- Ends a laser scanner's slot neatly where it runs out into a delivery robot's flank. One is fitted at the nose's right, and one, turned round, at the tail's left; 120 a year.
- Datum: the robot's middle line, at the joint between end cover and side skirt.
- The slot is 26 mm high, from 142 to 168 mm above the floor.
- The nose scanner stands 143 mm beyond the joint on the middle line; the tail's stands 112 mm beyond it. The view sideways should stay as wide as possible.
- The skirt's outer face is 254 mm from the middle line.
- The lower cover's wall leans in from 252 mm at 100 mm height to 244 mm at 142, with a 7 mm round edge. The upper cover starts at 252 mm with a 9 mm round edge.
- A wall closes the slot's back out to 214.5 mm.
- No load; wiped often.

The visible face should hide nothing from the scanner, so I lay it along the beam. From the nose scanner to the flank's corner the beam runs 137 mm back and 252 mm out, about 28° from square. The cheek is 6 mm long at the flank and 26 mm at its inner end, 37 mm further in, which gives the same angle. At the tail, where the scanner stands closer, the same shape costs about 1° of view. I accept that, to have one piece for both places.

Outside, the cheek fills the hollows that the leaning walls and round edges leave, from 110 to 172 mm height, and runs out to about 1 mm at top and bottom. Its back follows both covers, with 0.65 mm for glue at the lower wall and 0.45 mm at the upper one, and 0.15 mm at the slot's floor and roof.

Such a fitted shape with thin edges would be slow to mill. Printed in PA12 powder it needs no tool and no supports. Raw, its face is rough and porous and would hold dirt however often it is wiped, so I have it vapour-smoothed, which closes the pores. That leaves the back slick too, so the back is sanded before the cheek is glued in.

CAD program (CadQuery, mm):

```python
"""Right slot cheek, as it stands at the nose.

The origin lies at floor level on the robot's middle line, 195 mm behind the joint between nose cover and side skirt;
the nose points to -x, and the robot's right is +y.
"""

import math
import cadquery as cq

FORM_PLAY = 0.15
BASE_HALF = 254
NOSE_SEAM = -195
PLATE_T = 5
FLOOR_TOP, DECK_TOP = 40, 256
DECK_UNDER = DECK_TOP - PLATE_T
COVER_GAP = 0.3
COVER_DRAFT = 1.5  # upright walls lean so much to leave the forming tool
SLOT_LOW, SLOT_HIGH, SLOT_EDGES = 142, 168, (7, 9)  # the laser scanners look out here
FACET_LOW, FACET_IN = 100, 10  # sloping band that carries the rangers
CHEEK_L, CHEEK_RUN, CHEEK_IN, CHEEK_Z = 6, 20, 37, (110, 172)  # where the slot runs out into the flank
CHEEK_GAPS = (0.5, 0.3)  # for glue, on the lower and the upper cover's wall


def tan(degrees):
    return math.tan(math.radians(degrees))


COVER_LOW, COVER_HIGH = FLOOR_TOP + COVER_GAP, DECK_UNDER - COVER_GAP
FACET_START = (FACET_LOW - COVER_LOW) * tan(COVER_DRAFT)
FACET_SLOPE = math.degrees(math.atan((FACET_IN - FACET_START) / (SLOT_LOW - FACET_LOW)))


def flank(points):
    """A straight length of the left flank, from its section in y and z."""
    return cq.Workplane("YZ", origin=(NOSE_SEAM, 0, 0)).polyline(points).close().extrude(40, both=True)


def lower_form(inset=0):
    """The storey under the scanner's slot, along the flank; inset gives the room in it."""
    half = BASE_HALF - inset
    top = SLOT_LOW - inset
    facet_half = half - FACET_START
    top_half = facet_half - (top - FACET_LOW) * tan(FACET_SLOPE)
    form = flank([(0, COVER_LOW), (-half, COVER_LOW), (-facet_half, FACET_LOW), (-top_half, top), (0, top)])
    return form.faces(">Z").edges("<Y").fillet(SLOT_EDGES[0] - inset)


def upper_form(inset=0):
    """The storey over the slot; it is formed upside down."""
    half = BASE_HALF - inset
    bottom = SLOT_HIGH + inset
    bottom_half = half - (COVER_HIGH - bottom) * tan(COVER_DRAFT)
    form = flank([(0, COVER_HIGH), (-half, COVER_HIGH), (-bottom_half, bottom), (0, bottom)])
    return form.faces("<Z").edges("<Y").fillet(SLOT_EDGES[1] - inset)


CHEEK_Y = BASE_HALF - 2


def make_left_slot_cheek():
    """Blends the slot's end into the flank, along the scanner's line of sight; turned round, it serves the tail's right side."""
    front = NOSE_SEAM - CHEEK_L
    cheek = (
        cq.Workplane("XY", origin=(0, 0, CHEEK_Z[0]))
        .polyline([(NOSE_SEAM, -CHEEK_Y), (NOSE_SEAM, CHEEK_IN - CHEEK_Y), (front - CHEEK_RUN, CHEEK_IN - CHEEK_Y), (front, -CHEEK_Y)])
        .close()
        .extrude(CHEEK_Z[1] - CHEEK_Z[0])
        .edges("|Z").edges("<Y").edges("<X").fillet(5)
        .edges("|Z").edges("<X").fillet(2)
    )
    for form, gap in zip((lower_form, upper_form), CHEEK_GAPS):
        cheek = cheek.cut(form(-FORM_PLAY).translate((0, -gap, 0)))
    return cheek


def make_right_slot_cheek():
    return make_left_slot_cheek().mirror("XZ")


result = make_right_slot_cheek()  # printed in PA12 powder and vapour-smoothed; its back is then sanded for the glue
```
